The body is the middle of an electric actuator, 92 mm long between two end pieces. Datum: its axis and rear face, with the switch side toward +y.

Both end pieces centre on it with spigots of 28.94 mm, 2.5 mm long. At each end four M6 bolts on a 32.5 mm square reach 12 mm in and share 1,345 N.

Inside slides a carriage of 26 mm. Three rollers on it, 120 degrees apart, keep it from turning. They are 9.88 mm across, reach from 12.6 to 17.1 mm radius, and press sideways with 17 N. You may choose the angle at which they stand.

A magnet on the carriage passes from z = 21 to 76. Switches must be settable anywhere along it: drop-in ones 5 mm wide and slide-in ones 6.2 mm wide. The end pieces, 46.5 mm square, cover the body's ends. Splashes occur. 800 a year.

Everything here runs lengthwise, so I extrude it in 6063-T6. The die brings the switch slots, four ports that serve as tapping holes, and the roller tracks with some stock. The outside is 44.5 mm across, flat between four lobes round the bolts.

The 29 mm bore goes right through and centres both spigots. It also guides the broach that sizes the tracks to 10 mm wide, 17.6 mm from the axis.

One track points to -y. Pointing to +y, its floor would come within 0.25 mm of the switch slots. As it is, the +y side is free for two T-slots, with a 5.3 mm mouth and 6.5 mm inside. Drop-in switches enter through the mouth. The end pieces block the slots' ends, so for slide-in switches I mill the lips off over 32 mm, at the rear in one slot and at the front in the other. One of the two then has lips at every height.

The M6 threads are 15 mm deep. Clear anodising protects the surface.

CAD program (CadQuery, mm):

```python
"""Body."""

import cadquery as cq

BOLT_SQUARE = 32.5  # ISO 15552 size 32: four M6
PITCH = {3: 0.5, 4: 0.7, 5: 0.8, 6: 1}
LEAD_IN = 0.5
BODY_W, BODY_L = 44.5, 92
FACE_W, FACE_R, VALLEY_R = 27, 3, 0.8  # the flat between two corner lobes
LOBE_D = BODY_W - BOLT_SQUARE
BODY_BORE = 29  # bored through, and centres both spigots
TRACK_W, TRACK_FLOOR, TRACK_R = 10, 17.6, 0.5  # broached
TRACK_ANGLES = (270, 30, 150)
BODY_TAPPED = 15
SLOT_PITCH, SLOT_MOUTH, SLOT_W, SLOT_LIP, SLOT_DEPTH = 12, 5.3, 6.5, 1.4, 4.4  # T-slots for cylinder switches; a drop-in one of 5 passes the mouth
WINDOW_L, WINDOW_DEPTH = 32, 2.4  # the lips are milled off so far, to let a slide-in switch of 6.2 in
WINDOWS = ((SLOT_PITCH / 2, 0), (-SLOT_PITCH / 2, BODY_L))  # at opposite ends, so that one groove has lips at every point of the stroke


def grid(w, h, x=0):
    """Four places on a rectangle."""
    return [(x + i * w / 2, j * h / 2) for i, j in ((1, 1), (-1, 1), (-1, -1), (1, -1))]


BOLTS = grid(BOLT_SQUARE, BOLT_SQUARE)


def half_section(*points):
    """Half the section of a round piece, through points (diameter, z)."""
    return cq.Workplane("XZ").polyline([(d / 2, z) for d, z in points]).close()


# four flats between corner lobes
flats = cq.Sketch().rect(BODY_W, FACE_W).vertices().fillet(FACE_R).reset()
outline = (
    cq.Sketch()
    .face(flats)
    .face(flats, angle=90)
    .push(BOLTS)
    .circle(LOBE_D / 2)
    .reset()
    .clean()
    .vertices()
    .filter(lambda v: FACE_W / 2 - FACE_R + 0.1 < min(abs(v.X), abs(v.Y)) < FACE_W / 2)
    .fillet(VALLEY_R)
    .reset()
)
body = cq.Workplane("XY").placeSketch(outline).extrude(BODY_L)

# bore and three roller tracks
body = body.cut(cq.Workplane("XY").circle(BODY_BORE / 2).extrude(BODY_L))
track = (
    cq.Workplane("XY")
    .box(TRACK_FLOOR, TRACK_W, BODY_L, centered=(False, True, False))
    .edges("|Z")
    .fillet(TRACK_R)
)
for angle in TRACK_ANGLES:
    body = body.cut(track.rotate((0, 0, 0), (0, 0, 1), angle))

# four screw ports
body = body.cut(cq.Workplane("XY").pushPoints(BOLTS).circle((6 - PITCH[6]) / 2).extrude(BODY_L))

# two switch grooves
for x in (-SLOT_PITCH / 2, SLOT_PITCH / 2):
    mouth = cq.Workplane("XY").center(x, BODY_W / 2).rect(SLOT_MOUTH, 2 * SLOT_DEPTH).extrude(BODY_L)
    groove = (
        cq.Workplane("XY")
        .center(x, BODY_W / 2 - (SLOT_LIP + SLOT_DEPTH) / 2)
        .rect(SLOT_W, SLOT_DEPTH - SLOT_LIP)
        .extrude(BODY_L)
        .edges("|Z")
        .fillet(TRACK_R)
    )
    body = body.cut(mouth).cut(groove)

for end, way in ((0, 1), (BODY_L, -1)):
    lead_in = half_section(
        (0, end),
        (BODY_BORE + 2 * LEAD_IN, end),
        (BODY_BORE - 2 * LEAD_IN, end + way * 2 * LEAD_IN),
        (0, end + way * 2 * LEAD_IN),
    ).revolve(360, (0, 0, 0), (0, 1, 0))
    threads = cq.Workplane("XY", origin=(0, 0, end)).pushPoints(BOLTS).circle(6 / 2).extrude(way * BODY_TAPPED)
    body = body.cut(lead_in).cut(threads)

windows = (
    cq.Workplane("XZ")
    .workplane(offset=-BODY_W / 2)
    .pushPoints(WINDOWS)
    .slot2D(2 * WINDOW_L + SLOT_W, SLOT_W, 90)
    .extrude(WINDOW_DEPTH)
)
body = body.cut(windows)

result = body
```
